Inside a robot's closed electronics box, this piece carries the power units and spreads their heat; ten are built a year. From its centre, M4 rubber mounts stand below at (±96, ±91), and pillars for a second tray screw into them from above. Two motor drivers at (±50, −56) have M3 holes 68 x 44 mm apart and need air beneath them. The M4 units sit flat, each on two holes in line with x: converters at (±58, 8), 66 mm apart; a relay at (44, 64), 42 apart; a terminal block at (−36, 64), 78 apart. A 25 W brake resistor at (89, 58) takes M3 screws at (−9.9, −9.15) and (9.9, 9.15) from its own centre. The units weigh 0.42 kg, and the room is 240 x 215 mm.

Heat decides the material. The converters and the resistor have metal bases, so they are screwed flat on bare 5052 aluminium, 2.28 mm thick, which carries their heat sideways into the plate. Paint would only add a layer in between.

A flat laser-cut plate does the job without bends. It measures 210 x 200 mm, which puts 9 mm of metal outside the centres of the four 4.5 mm mount holes. The second tray's pillars stand right above the rubber mounts, so its weight doesn't bend this plate.

The flat units get pressed-in nuts, in 5.4 mm holes for M4 and 4.2 mm for M3, so they can be changed from above. The drivers stand on pressed-in M3 standoffs, also in 4.2 mm holes. Under each driver is a window of 54 x 44 mm that lets air reach the board's underside.

The part in FreeCAD (millimetres):

```python
"""Power tray. Carries and cools drivers, converters, relay and brake resistor"""

import FreeCAD as App
import Part
from FreeCAD import Vector

MEDIUM = 2.28
CLEAR = {2: 2.4, 2.5: 2.9, 3: 3.4, 4: 4.5, 5: 5.5, 6: 6.6, 8: 9}  # clearance holes
CLINCH = {3: (4.2, 6.3, 1.5), 4: (5.4, 7.9, 2), 5: (6.4, 8.7, 2)}  # shank, body, height
STANDOFF_D = {3: 4.2}
SHELF_W = 210
SHELF_L = 200
MOUNTS = [(x, y) for x in (-96, 96) for y in (-91, 91)]
DRIVERS, DRIVER_HOLES = [(-50, -56), (50, -56)], (68, 44)
CONVERTERS, CONVERTER_HOLES = [(-58, 8), (58, 8)], 66
RELAY, RELAY_HOLES = (44, 64), 42
RESISTOR = (89, 58)
RESISTOR_HOLES = [(-9.9, -9.15), (9.9, 9.15)]
TERMINALS, TERMINAL_HOLES = (-36, 64), 78


def circles(points, d, depth):
    return [Part.makeCylinder(d / 2, depth, Vector(x, y, 0)) for x, y in points]


def rectangles(points, w, h, r, depth):
    solids = []
    for x, y in points:
        box = Part.makeBox(w, h, depth, Vector(x - w / 2, y - h / 2, 0))
        corners = [e for e in box.Edges if e.BoundBox.ZLength > depth / 2]
        solids.append(box.makeFillet(r, corners))
    return solids


def grid(size, centre=(0, 0)):
    return [(centre[0] + i * size[0] / 2, centre[1] + j * size[1] / 2) for i in (-1, 1) for j in (-1, 1)]


def pair(span, centre=(0, 0)):
    return [(centre[0] + i * span / 2, centre[1]) for i in (-1, 1)]


DRIVER_POSTS = [p for centre in DRIVERS for p in grid(DRIVER_HOLES, centre)]
UNIT_HOLES = [*(p for centre in CONVERTERS for p in pair(CONVERTER_HOLES, centre)), *pair(RELAY_HOLES, RELAY), *pair(TERMINAL_HOLES, TERMINALS)]
RESISTOR_NUTS = [(RESISTOR[0] + x, RESISTOR[1] + y) for x, y in RESISTOR_HOLES]

tray = rectangles([(0, 0)], SHELF_W, SHELF_L, 8, MEDIUM)[0]
tray = tray.cut(circles(MOUNTS, CLEAR[4], MEDIUM))
tray = tray.cut(circles(DRIVER_POSTS, STANDOFF_D[3], MEDIUM))
tray = tray.cut(rectangles(DRIVERS, 54, 44, 10, MEDIUM))
tray = tray.cut(circles(UNIT_HOLES, CLINCH[4][0], MEDIUM))
tray = tray.cut(circles(RESISTOR_NUTS, CLINCH[3][0], MEDIUM))

result = tray
Part.show(result)
```
